A display pole needs a foot that holds it upright on a steel plate. The pole is a tube of 18 mm outside diameter with a 3 mm wall, and it stands on the plate itself. Taking the plate's top as z = 0 and the pole's axis as centre, the pole has M3 threads in its wall at z = 18 and z = 36, both at 120° from x. The screws are M3 x 10 socket heads. The plate has four M5 threads on a 52 mm circle, the first at 75°, for M5 x 16 bolts with 8.5 mm heads.

The worst load is a 20 N sideways push, 582 mm above the plate. The pole must not lean visibly, and it has to come out again for transport. Dry indoor use, five a year.

The push makes 20 x 582 = 11.6 N m at the plate, so the pole wants a long seat: the boss is 45 mm high, two and a half pole diameters. The bore is 18.2 mm for easy fitting. Two M3 screws on one side draw the pole against the bore, which takes up that 0.2 mm and with it the lean.

The boss is 32 mm in diameter because of those screws: 7 mm from its surface to the pole plus the pole's 3 mm wall uses the 10 mm screw exactly. The disc is 70 x 8 mm, so the M5 bolts keep 8 mm of thread for the plate. A 3 mm fillet at the boss's root still clears the bolt heads by nearly 3 mm.

All of it is round, so it is turned from aluminium bar, boss and bore in one chucking to keep them true. The bolt and screw holes are drilled in a jig.

The model, in CadQuery:

```python
"""Flange."""

import math

import cadquery as cq

POLE_SCREW_HOLE = 3.4
POLE_SCREW_TURN = 120
FLANGE_D, FLANGE_T, FLANGE_BOSS_D, FLANGE_H, FLANGE_CIRCLE, FLANGE_SCREW_Z = 70, 8, 32, 45, 52, (18, 36)
FLANGE_BORE, FLANGE_EDGE, FLANGE_ROOT = 18.2, 0.8, 3


def radial(turn):
    """Plane through the axis, with its x pointing up and its normal pointing outward."""
    a = math.radians(turn)
    return cq.Plane(origin=(0, 0, 0), xDir=(0, 0, 1), normal=(math.cos(a), math.sin(a), 0))


boss = cq.Workplane("XY").circle(FLANGE_BOSS_D / 2).extrude(FLANGE_H)

flange = (
    cq.Workplane("XY")
    .circle(FLANGE_D / 2)
    .extrude(FLANGE_T)
    .faces(">Z")
    .edges()
    .chamfer(FLANGE_EDGE)
    .union(boss)
)
flange = (
    flange.faces("|Z")
    .faces("<Z[1]")
    .edges(cq.selectors.RadiusNthSelector(0))
    .fillet(FLANGE_ROOT)
)
flange = flange.cut(cq.Workplane("XY").circle(FLANGE_BORE / 2).extrude(FLANGE_H))
flange = flange.faces(">Z").edges().chamfer(FLANGE_EDGE)

bolts = (
    cq.Workplane("XY")
    .polarArray(FLANGE_CIRCLE / 2, 75, 360, 4)
    .circle(2.75)
    .extrude(FLANGE_T)
)
screws = (
    cq.Workplane(radial(POLE_SCREW_TURN))
    .pushPoints([(z, 0) for z in FLANGE_SCREW_Z])
    .circle(POLE_SCREW_HOLE / 2)
    .extrude(FLANGE_BOSS_D / 2)
)

result = flange.cut(bolts).cut(screws)
```
